This is the rear of two upright chassis plates in a 34 g walking robot, used indoors; we need 400 a year. From the crankshaft's axis, with x sideways and z up, it must carry the 1 mm crankshaft wire at (0, 0), turning at 136 rpm, and four fixed 1.2 mm steel pins at x = ±6.3 and ±15.3, z = 11.8, which must line up with the front plate 24 mm away. M2 threads hold its other neighbours: the head's bridge and a standoff together at (0, 11), a lower strap at (±3.7, -6), and two more standoffs for the motor unit at (±11, -7). If a child holds a leg while the motor stalls, one pin presses on its hole with about 31 N.

Ten holes in true position are the whole job, so I drill and rout the plate from 1 mm rigid PVC sheet in one set-up. The sheet itself is the bearing. The worst pin load gives 31 N / (1.2 x 1 mm) = 26 MPa, about half of what PVC stands.

The crank's hole is 1.2 mm, 0.2 over the wire, so that it turns freely. The pins don't need to turn, and get 1.3 mm. The M2 screws and studs get 2.2 mm, which lets the frame settle on its pins before it is tightened.

The outline is a plain rectangle, 35 mm wide, from 11 mm below the crank to 14 mm above. That leaves about 1.5 mm of sheet outside the outermost pin holes and 2.9 mm under the lower standoffs.

CAD program (CadQuery, mm):

```python
"""Rear plate, drawn flat: the origin lies on the crankshaft's axis, y is the brief's z (up), and the sheet's thickness runs along z."""

import cadquery as cq

SHEET = 1
PIN_HOLE = 1.3
CRANK_HOLE = 1.2
CLEAR_HOLE = 2.2
PLATE_W = 35
PLATE_TOP = 14
PLATE_BOTTOM = -11
PIN_Z, INNER_X, OUTER_X = 11.8, 6.3, 15.3
TOP_SCREW_Z, TIE_SCREW_X, TIE_SCREW_Z = 11, 3.7, -6
MOUNT_X, MOUNT_Z = 11, -7
TIE_SCREWS = [(side * TIE_SCREW_X, TIE_SCREW_Z) for side in (-1, 1)]
STANDOFFS = [(0, TOP_SCREW_Z), (-MOUNT_X, MOUNT_Z), (MOUNT_X, MOUNT_Z)]
PINS = [(side * x, PIN_Z) for side in (-1, 1) for x in (INNER_X, OUTER_X)]

result = (
    cq.Workplane("XY")
    .center(0, (PLATE_TOP + PLATE_BOTTOM) / 2)
    .rect(PLATE_W, PLATE_TOP - PLATE_BOTTOM)
    .extrude(SHEET)
    .faces(">Z")
    .workplane(origin=(0, 0, SHEET))
    .hole(CRANK_HOLE)
    .pushPoints(PINS)
    .hole(PIN_HOLE)
    .faces(">Z")
    .workplane(origin=(0, 0, SHEET))
    .pushPoints(STANDOFFS + TIE_SCREWS)
    .hole(CLEAR_HOLE)
)
```
